- Closes the rear of a robot's shoulder barrel, 151.4 mm across, over a drive's circuit board. Fitters take it off to reach the plugs; people may bump into it.
- Datum: z runs outward along the barrel's axis, x points down.
- The barrel's rim, 4.5 mm wide, seen from the side: at z = 23 above x = -53, up to z = 71 at x = -41, then sloping to z = 97 at the bottom. The two corners are rounded by 10 and 12 mm.
- A sponge strip on the rim, 2 mm wide and 1.5 mm thick, wants a third of squeeze.
- Posts with M2.5 threads: (-35, ±53) with tops at z = 77, and (52, ±37) at z = 94.
- Plugs and leads reach z = 81, within 52 mm of the axis.
- IP54. 1,000 a year.

A thin, rounded shell at this volume is moulded, in white PC-ABS, which takes knocks.

The crown slopes by 11°, nearly along the rim's 12°, so the skirt stays shallow all round. At its middle it stands at z = 102, well clear of the leads. A tongue runs along the top to fill the opening there. The edge round the crown has a radius of 14 mm, so a bump meets no corner.

The wall is 2.2 mm thick and the barrel narrows by 1.2 mm a side in 100 for draft. The cap's edge ends 1 mm off the rim, which squeezes the 1.5 mm strip by a third. The bottom, where the skirt is shallowest, limits the radius round the crown. One of 24 mm would run on past the rim there and draw the cap's edge in to between 70.1 and 72.3 mm from the axis, while the rim's metal starts at 71.2 mm: only 1.1 mm of the edge would press on the strip, too little to count on for IP54. The 14 mm radius ends just above the cap's edge, so the whole wall, from 72.5 to 74.7 mm, stands over the rim. Tubes round the four screws stand on the posts and set that gap, however hard the screws are drawn. At their feet the upper two tubes stand about 5.3 mm from the skirt and the lower two 4.8 mm; each is tied to it by a rib that starts 1.1 mm thick, and runs into the rounded edge further up. The heads lie sunk in the tubes.

The model, in build123d:

```python
"""Shoulder cap."""

import math
from types import SimpleNamespace
from build123d import *

WRIST_OFFSET = 78  # between the arm's last two axes; only for the wrist hood
HOOD_SCREW_Z = 3.5


class Sizes(SimpleNamespace):
    """A set of named sizes."""


SHELL = 2.2
COVER_M = 2.5
WELL_D = 5.2
WELL_WALL = 1.4
CAP_TAPER, CAP_GAP, WELL_FLOOR, CAP_RIB = 0.012, 1, 2, 1.1
SHOULDER_CAP = Sizes(frame=Plane((0, 0, 0), (0, 0, -1), (0, 1, 0)), r0=75.9, top=102, slope=11, crown=900, edge=14, rim=((-120, 23, 0), (-53, 23, 10), (-41, 71, 12), (120, 106.5, 0)),
                     screws=((-35, 53, 77), (-35, -53, 77), (52, 37, 94), (52, -37, 94)))
WRIST_CAP = Sizes(frame=Plane((0, 0, 0), (1, 0, 0), (0, -1, 0)), r0=43, top=60.5, slope=7, crown=500, edge=9, bevel=(11.5, 33, 3), rim=((-120, 16, 0), (120, 64, 0)),
                  screws=((28, 0, 52.5),), webs=(0,), guides=(92, 104, -92, -104), guide_r=39, hook=Pos(0, 0, 0))
WRIST_HOOD = Sizes(frame=Plane((WRIST_OFFSET, 0, 0), (1, 0, 0), (0, 0, 1)), r0=42.4, top=74.5, slope=-7, crown=300, edge=12, bevel=(13, 33, 3), rim=((-120, 84, 0), (22.5, 45, 9), (32, -2.5, 6), (120, -2.5, 0)),
                   screws=((20, 20, 63.5), (20, -20, 63.5)), webs=(120, -120), guides=(100, 112, -100, -112), guide_r=38.2, hook=Pos(1, 0, 30))
WRIST_CAPS = (WRIST_CAP, WRIST_HOOD)
HOOK = Sizes(back=35.8, cast=37, nose=37.4, neck=37.8, lug=38, tip=38.8, groove=40.2, foot=18, land=0.5, catch=21.5, lug_top=30.5, roof=32.4, count=4, pitch=4, wide=19, cutter=(32, 8), slot=13)
POST_SOCKET, POST_SOCKET_DEPTH, POST_SOCKET_PLAY = 6, 2, 0.2  # only in the wrist caps: a spigot under each of their screws enters a milled socket before the rim meets the seal, and keeps the fingers under the lug
CLEARANCE = {2: 2.4, 2.5: 2.9, 3: 3.4, 4: 4.5, 5: 5.5, 6: 6.6}
FAR = (0, 1, 0)
AHEAD = (1, 0, 0)


def turned(profile, plane=Plane.XY):
    """A body turned about a plane's z from a half section of (radius, z)."""
    with BuildPart() as body:
        with BuildSketch(Plane(plane.origin, plane.x_dir, -plane.y_dir)):
            Polygon(*profile, align=None)
        revolve(axis=Axis(plane.origin, plane.z_dir))
    return body.part


def rod(plane, z0, z1, r0, r1=None):
    """A cylinder or cone on a plane's z."""
    return turned([(0, z0), (r0, z0), (r1 or r0, z1), (0, z1)], plane)


def crossings(part):
    """The edges along which barrels run into each other."""
    return part.edges().filter_by(GeomType.BSPLINE)


RUN_OUT, PRINT = 125, 25  # barrels are drawn past their ends, and cut to length


def cap_body(cap, wall=0):
    """A cap's barrel with its sloping crown, before the rim is cut."""
    low, edge = min(z for _, z, _ in cap.rim) - 10, cap.edge
    with BuildPart() as body:
        add(rod(Plane.XY, low, RUN_OUT, cap.r0 - low * CAP_TAPER - wall, cap.r0 - RUN_OUT * CAP_TAPER - wall))
        if cap in WRIST_CAPS:
            high, lean, edge = cap.bevel
            r, narrows = cap.r0 - (cap.top - high) * CAP_TAPER - wall / math.cos(math.radians(lean)), math.tan(math.radians(lean))
            add(rod(Plane(Pos(0, 0, cap.top - high) * Rot(0, -cap.slope, 0)), -RUN_OUT, 2 * high, r + RUN_OUT * narrows, r - 2 * high * narrows), mode=Mode.INTERSECT)
            fillet(crossings(body), cap.edge - wall)
        with Locations(Pos(0, 0, cap.top) * Rot(0, -cap.slope, 0) * Pos(0, 0, -cap.crown)):
            Sphere(cap.crown - wall, rotation=(90, 0, -90), mode=Mode.INTERSECT)
        fillet(body.faces().filter_by(GeomType.SPHERE).edges(), edge - wall)
    return body.part


def past_rim(cap, gap=0):
    """All that lies beyond a cap's rim."""
    with BuildPart() as room:
        with BuildSketch(Plane.XZ) as side:
            Polygon(*[(x, z) for x, z, _ in cap.rim], (cap.rim[-1][0], 2 * RUN_OUT), (cap.rim[0][0], 2 * RUN_OUT), align=None)
            for x, z, corner in cap.rim[1:-1]:
                fillet(side.vertices().sort_by_distance((x, z, 0))[0], corner)
            if gap:
                offset(amount=-gap)
        extrude(amount=RUN_OUT, both=True)
    return room.part


HOOD_SCREW = Plane((WRIST_OFFSET + WRIST_HOOD.r0 - 0.8, 0, HOOD_SCREW_Z), FAR, AHEAD)


def well_wall(x, y, z, top):
    """The tube round a sunk screw, from its floor at z."""
    r = WELL_D / 2 + WELL_WALL
    return rod(Plane((x, y, 0)), z, top, r, r + (top - z) * CAP_TAPER)


def well(x, y, z, top):
    """The room for a sunk screw whose head lies WELL_FLOOR above z."""
    hole, head = CLEARANCE[COVER_M] / 2, z + WELL_FLOOR
    return turned([(0, z - 3), (hole, z - 3), (hole, head), (WELL_D / 2, head), (WELL_D / 2 + (top - head) * CAP_TAPER, top), (0, top)], Plane((x, y, 0)))


def rim_height(cap, x):
    (x0, z0, _), (x1, z1, _) = next(pair for pair in zip(cap.rim, cap.rim[1:]) if pair[1][0] >= x)
    return z0 + (z1 - z0) * (x - x0) / (x1 - x0)


def rib(outline):
    """An upright rib from its outline in x and z; it thickens upward."""
    high, foot = max(z for _, z in outline), CAP_RIB / 2
    with BuildPart() as web:
        with BuildSketch(Plane.XZ):
            Polygon(*outline, align=None)
        extrude(amount=SHELL, both=True)
        with BuildSketch(Plane.YZ.offset(-1)):
            Polygon((-foot, -1), (foot, -1), (foot + high * CAP_TAPER, high + 1), (-foot - high * CAP_TAPER, high + 1), align=None)
        extrude(amount=2 * RUN_OUT, mode=Mode.INTERSECT)
    return web.part


def cap_inside(cap):
    """What stands in a cap: the tubes round its screws, tied to the wall where they are near it, and the wrist caps' spigots, locating ribs and fingers."""
    inside = []
    for x, y, z in cap.screws:
        inside.append(well_wall(x, y, z, RUN_OUT))
        if cap.r0 - math.hypot(x, y) < 13:
            inside.append(Pos(x, y, z + 3) * Rot(0, 0, math.degrees(math.atan2(y, x))) * rib([(0, 0), (14, 0), (14, 30), (0, 30)]))
    if cap in WRIST_CAPS:
        r, tip = (POST_SOCKET - POST_SOCKET_PLAY) / 2, 0.2 - POST_SOCKET_DEPTH
        inside += [turned([(0, 0), (r, 0), (r - 0.02, tip + 0.8), (r - 0.8, tip), (0, tip)], Plane(screw)) for screw in cap.screws]
        r = cap.guide_r
        for angle in cap.guides:
            rim = rim_height(cap, r * math.cos(math.radians(angle)))
            inside.append(Pos(0, 0, rim - 3) * Rot(0, 0, angle) * rib([(r - 4, 0), (r - 0.5, 0), (r, 1.5), (r, 5), (cap.r0, 5), (cap.r0, 38), (r - 8, 38)]))
        high = 45
        hook = [(HOOK.back, HOOK.foot), (HOOK.nose, HOOK.foot), (HOOK.tip, HOOK.catch - HOOK.land), (HOOK.tip, HOOK.catch), (HOOK.neck, HOOK.catch), (HOOK.neck, HOOK.roof),
                (HOOK.tip, HOOK.roof), (HOOK.tip + high * CAP_TAPER, HOOK.foot + high), (HOOK.back - high * CAP_TAPER, HOOK.foot + high)]
        comb = [HOOK.pitch * (k - (HOOK.count - 1) / 2) for k in range(HOOK.count)]
        inside += [cap.hook * Pos(0, y, HOOK.foot) * Rot(0, 0, 180) * rib([(x, z - HOOK.foot) for x, z in hook]) for y in comb]
    return inside


def skirt_hole():
    seat = Plane(WRIST_HOOD.frame.location.inverse() * HOOD_SCREW.location)
    return turned([(0, -3), (CLEARANCE[COVER_M] / 2, -3), (CLEARANCE[COVER_M] / 2, 0), (3, 0), (3, PRINT), (0, PRINT)], seat)


def make_cap(cap):
    room = cap_body(cap, SHELL / 2)  # what stands inside ends in the middle of the wall
    with BuildPart() as shell:
        add(cap_body(cap))
        add(past_rim(cap, CAP_GAP), mode=Mode.INTERSECT)
        add(cap_body(cap, SHELL), mode=Mode.SUBTRACT)
        add([feature & room for feature in cap_inside(cap)])
        add([well(x, y, z, RUN_OUT) for x, y, z in cap.screws], mode=Mode.SUBTRACT)
        if cap is WRIST_HOOD:
            add(skirt_hole(), mode=Mode.SUBTRACT)
    return shell.part


result = make_cap(SHOULDER_CAP)
```
